Forty times a year we need the innermost length of a drone's right wing. Measure x from the aircraft's middle toward the right tip, y from the leading edge, z from the flat underside.

The panel runs from x 44, where it meets the body's fairing, to x 185, where the next panel is bonded on. That panel begins with a rib. Both neighbours have a Clark Y section of 168 mm chord, 23 mm thick.

Two carbon tubes pass right through and carry the bending: 10 mm across at y 45 and 6 mm at y 102. They rise 1° outward; at x 44 their centres are at z 8.8 and 6.8. They must slide in.

Motor and servo leads pass between them, from y 56 to 94. In a 4 g pull-out the panel's own lift is 11 N. It stands in strong sun.

The tubes take the bending, so this piece only has to hold the section's shape and hand 11 N to them. A skin of two beads, 0.85 mm, does that at little weight.

A web at each tube joins the upper and lower skin. It carries a sleeve with 0.85 mm of wall, bored 10.3 and 6.3 mm, so the tubes slide in and support the panel along its whole length. The sleeves follow the 1° slope.

A 0.9 mm rib closes the root, with a window of 38 × 13 mm for the leads. The other end stays open, because the neighbour's rib closes it.

It is printed in ASA, which stands the sun. Standing on the root rib, the skin, webs and sleeves all rise without support, and no mould is needed for 40 a year.

CAD program (build123d, mm):

```python
"""Right root panel. It is drawn as a left one and mirrored, so x is negative here: the root rib lies at x -44, the open end at x -185."""

import math
from functools import cache
from build123d import *

LEFT, RIGHT = 1, -1
SKIN = 0.85  # of the wing, two beads
GLUE = 0.15  # bond line
SLIDE = 0.3  # on the diameter of a printed bore that a tube slides into
TUBE_D = 10
DROOP = 1
CHORD, THICK, EDGE_T = 168, 23, 1
CLARK_X = (0, 0.4, 1.25, 2.5, 5, 7.5, 10, 15, 20, 30, 40, 50, 60, 70, 80, 90, 95, 100)  # Clark Y, per cent of the chord
CLARK_UP = (3.5, 4.55, 5.45, 6.5, 7.9, 8.85, 9.6, 10.69, 11.36, 11.7, 11.4, 10.52, 9.15, 7.35, 5.22, 2.8, 1.45, 0)
CLARK_LOW = (3.5, 2.6, 1.95, 1.45, 0.9, 0.57, 0.35, 0.09, 0)
ROOT_X = 44
ROOT_SEAM = 185
BOOM_SEAM = 264
AILERON_SEAM = 378
TIP_X = 526
RIB_T = 0.9
MAIN_SPAR = (45, 8, TUBE_D, 372)  # y, z in the middle, diameter, half length
REAR_SPAR = (102, 6, 6, 260)
CABLE_BAY = (56, 94)
SADDLE_X, SADDLE_RIB = 225, 2
ADD = Mode.ADD
CUT = Mode.SUBTRACT
LOW = (Align.CENTER, Align.CENTER, Align.MIN)
Y = Vector(0, 1, 0)
Z = Vector(0, 0, 1)


def block(xs, ys, zs, mode=ADD):
    """A box between limits."""
    with Locations((sum(xs) / 2, sum(ys) / 2, sum(zs) / 2)):
        Box(*(abs(b - a) for a, b in (xs, ys, zs)), mode=mode)


def span(middle, size):
    return middle - size / 2, middle + size / 2


def rod(start, way, d, length, mode=ADD, end_d=None):
    """A round boss or hole from a point along a direction; with end_d, a cone."""
    with Locations(Plane(origin=start, z_dir=way)):
        Cylinder(d / 2, length, align=LOW, mode=mode) if end_d is None else Cone(d / 2, end_d / 2, length, align=LOW, mode=mode)


def inset(points, wall):
    """The points of an anticlockwise curve, moved inward."""
    curve = Edge.make_spline(points)
    return [p + Z.cross(curve.tangent_at(p)) * wall for p in points]


def wing_section(plane, front=0, back=CHORD, thick=THICK, wall=0, parted=False):
    """Clark Y on its flat underside; with a wall, the room inside it. Parted, its upper and lower curve meet at the nose."""
    chord, k = back - front, (thick - EDGE_T / 3) / max(CLARK_UP)
    upper = [Vector(front + chord * s / 100, k * h + EDGE_T * s / 100) for s, h in zip(CLARK_X, CLARK_UP)]
    points = upper[::-1] + [Vector(front + chord * s / 100, k * h) for s, h in zip(CLARK_X[1:], CLARK_LOW[1:])]
    if wall:
        points = [p for p in inset(points, wall) if p.X < front + chord / 2 or p.Y > wall + 0.6]
        points[-1] = Vector(points[-1].X, wall)
    heel = plane.from_local_coords(Vector(points[0].X, wall))
    points = [plane.from_local_coords(p) for p in points]
    curve = Edge.make_spline(points)
    nose = curve.param_at_point(min(points, key=lambda p: p.Y))
    skins = [curve.trim(0, nose), curve.trim(nose, 1)] if parted else [curve]
    return Face(Wire([*skins, Edge.make_line(points[-1], heel), Edge.make_line(heel, points[0])]))


def across(x, z=0, roll=0):
    """A plane across the wing: the section's own x runs aft."""
    return Plane(origin=(x, 0, z), x_dir=Y, z_dir=(math.cos(math.radians(roll)), 0, math.sin(math.radians(roll))))


def handed(part, side):
    if side == LEFT:
        return part
    with BuildPart() as other:
        mirror(part, Plane.YZ)
    return other.part


def wing_run(start, end, wall=0, mode=ADD):
    """A length of the wing, or of the room inside it."""
    loft([wing_section(across(x), wall=wall, parted=True) for x in (start, end)], ruled=True, mode=mode)


def along_spar(spar, more, mode, end=AILERON_SEAM + 10):
    """A cylinder round a spar that runs level through the drooping wing."""
    y, z, d, _ = spar
    rod((0, y, z), (math.cos(math.radians(DROOP)), 0, math.sin(math.radians(DROOP))), d + more, end, mode)


def web(y, end=TIP_X + 1):
    block((0, end), span(y, SKIN), (-1, THICK), CUT)


def rib_window(xs):
    """The way for the leads through a rib."""
    with BuildSketch(across(xs[0])) as window:
        with Locations((sum(CABLE_BAY) / 2, 9.5)):
            SlotOverall(CABLE_BAY[1] - CABLE_BAY[0], 13)
    extrude(window.sketch, xs[1] - xs[0], mode=CUT)


def inner_panel(start, end, ties=()):
    """A length of the wing on both spars, with a rib at its start; ties are further webs, of which this panel has none."""
    with BuildPart() as room:
        wing_run(start + RIB_T, end + 1, SKIN)
        for spar in (MAIN_SPAR, REAR_SPAR):  # drawn past this panel's end, so webs and sleeves run its whole length
            web(spar[0], SADDLE_X - GLUE)
            along_spar(spar, SLIDE + 2 * SKIN, CUT, SADDLE_X - 0.4)
        for y in ties:
            web(y, BOOM_SEAM - SADDLE_RIB - GLUE)
    with BuildPart() as panel:
        wing_run(start, end)
        add(room.part, mode=CUT)
        for spar in (MAIN_SPAR, REAR_SPAR):
            along_spar(spar, SLIDE, CUT)
        rib_window((start - 1, start + RIB_T + 1))
    return panel.part


@cache
def root_panel():
    return inner_panel(ROOT_X, ROOT_SEAM)


result = handed(root_panel(), RIGHT)
```
